Two of these carry a plate with 0.7 kg of optics on a lunar arm's forearm. Measure from the tube's axis and the saddle's middle.

1. Tube: 30 mm outside, 1 mm wall. It has a 3 mm hole, 5.5 mm from the saddle's middle, on the side away from the other clamp half. Seen along the tube, with the plate at the right and the other half below, the hole lies beyond the saddle's middle.
2. Other clamp half: up to 18 mm wide, with M3 clearance holes 21.5 mm to either side of the axis. Leave a 1 mm gap between the halves.
3. Plate: its face is 25.5 mm from the axis, square to the gap. It has four M3 screws, 10 mm apart along the tube, and 4.5 and 13 mm from the gap's middle.
4. Launch vibration of 0.04 g²/Hz must neither slide nor turn it.

Four a year; the tube must not be welded.

Half a ring grips the tube, and a solid block on one side brings the plate's seat out to 25.5 mm. Both are one piece, milled from 7075-T6, whose strength suits short M3 threads.

The saddle is 18 mm wide, which leaves 4 mm from the plate's screws to each edge. These four threads are 5.5 mm deep. The block is 17 mm high, as high as the ring, so it holds the upper pair without standing above it.

On the other side a plain ear, 4.5 mm thick, takes the second clamp screw. The ring itself is only 2 mm thick. A 2.6 mm radius where it meets the ear spreads the bending.

Friction alone could let go in vibration. A 3 mm pin therefore passes through the ring into the tube's hole, and stops both sliding and turning. It also sets the saddle's place at assembly without measuring.

The part in FreeCAD (millimetres):

```python
"""Instrument saddle."""

import FreeCAD as App
import Part
from FreeCAD import Vector
from math import sqrt

PITCH = {2: 0.4, 2.5: 0.45, 3: 0.5, 4: 0.7, 5: 0.8}
TAP_DRILL = {2: 1.6, 2.5: 2.05, 3: 2.5, 4: 3.3, 5: 4.2}
TUBE_D = 30
CLAMP_D = 34
CLAMP_GAP = 1
CLAMP_EAR = 4.5
CLAMP_SCREW = 21.5
CLAMP_END = 25.5
CLAMP_FILLET = 2.6
SADDLE_WIDTH = 18
SADDLE_HEIGHT = CLAMP_D / 2
SADDLE_HOLES = (10, 8.5)
SADDLE_HOLES_AT = 8.75
CLAMP_PIN = (3, 6)
CLAMP_PIN_AT = 5.5


def grid_of(pitches, centre=(0, 0)):
    return [(centre[0] + i * pitches[0] / 2, centre[1] + j * pitches[1] / 2) for i, j in ((1, 1), (-1, 1), (-1, -1), (1, -1))]


def drill_depth(d, depth):
    return depth + 2.5 * PITCH[d]


def tapped(d, depth, origin, direction):
    """The room of a blind tapped hole that goes from origin along direction."""
    thread = Part.makeCylinder(d / 2, depth, origin, direction)
    drill = Part.makeCylinder(TAP_DRILL[d] / 2, drill_depth(d, depth), origin, direction)
    return thread.fuse(drill).removeSplitter()


def bored(d, depth, origin, direction):
    """The room of a plain hole that goes from origin along direction."""
    return Part.makeCylinder(d / 2, depth, origin, direction)


def clamp_profile():
    """Half a ring with two ears, and the saddle's block on its +x side."""
    outer, inner = CLAMP_D / 2, TUBE_D / 2
    split = CLAMP_GAP / 2
    ear = split + CLAMP_EAR
    inner_x = sqrt(inner**2 - split**2)

    # fillet between the ring and the free ear
    fillet_y = ear + CLAMP_FILLET
    fillet_x = -sqrt((outer + CLAMP_FILLET)**2 - fillet_y**2)
    centre = Vector(fillet_x, fillet_y, 0)
    out = Vector(centre).normalize()
    on_ring = out * outer
    on_ear = Vector(fillet_x, ear, 0)
    ring_mid = (Vector(0, 1, 0) + out).normalize() * outer
    fillet_mid = centre + (Vector(0, -1, 0) - out).normalize() * CLAMP_FILLET

    top = Vector(0, SADDLE_HEIGHT, 0)
    right = Vector(inner_x, split, 0)
    left = Vector(-inner_x, split, 0)
    block = Part.makePolygon([right, Vector(CLAMP_END, split, 0), Vector(CLAMP_END, SADDLE_HEIGHT, 0), top])
    free_ear = Part.makePolygon([on_ear, Vector(-CLAMP_END, ear, 0), Vector(-CLAMP_END, split, 0), left])
    edges = [
        *block.Edges,
        Part.Arc(top, ring_mid, on_ring).toShape(),
        Part.Arc(on_ring, fillet_mid, on_ear).toShape(),
        *free_ear.Edges,
        Part.Arc(left, Vector(0, inner, 0), right).toShape(),
    ]
    return Part.Face(Part.Wire(edges))


CLAMP_SCREWS = [Vector(side * CLAMP_SCREW, CLAMP_GAP / 2, 0) for side in (1, -1)]  # on the split, facing the other half
SADDLE_SCREWS = [Vector(CLAMP_END, y, z) for z, y in grid_of(SADDLE_HOLES, (0, SADDLE_HOLES_AT))]
CLAMP_TAP, SADDLE_TAP = 6, 5.5
CLAMP_PIN_WAY = Vector(0, CLAMP_D / 2, -CLAMP_PIN_AT)

saddle = clamp_profile().translated(Vector(0, 0, -SADDLE_WIDTH / 2)).extrude(Vector(0, 0, SADDLE_WIDTH))
for origin in CLAMP_SCREWS:
    saddle = saddle.cut(tapped(3, CLAMP_TAP, origin, Vector(0, 1, 0)))
for origin in SADDLE_SCREWS:
    saddle = saddle.cut(tapped(3, SADDLE_TAP, origin, Vector(-1, 0, 0)))
saddle = saddle.cut(bored(*CLAMP_PIN, CLAMP_PIN_WAY, Vector(0, -1, 0)))

result = saddle
Part.show(result)
```
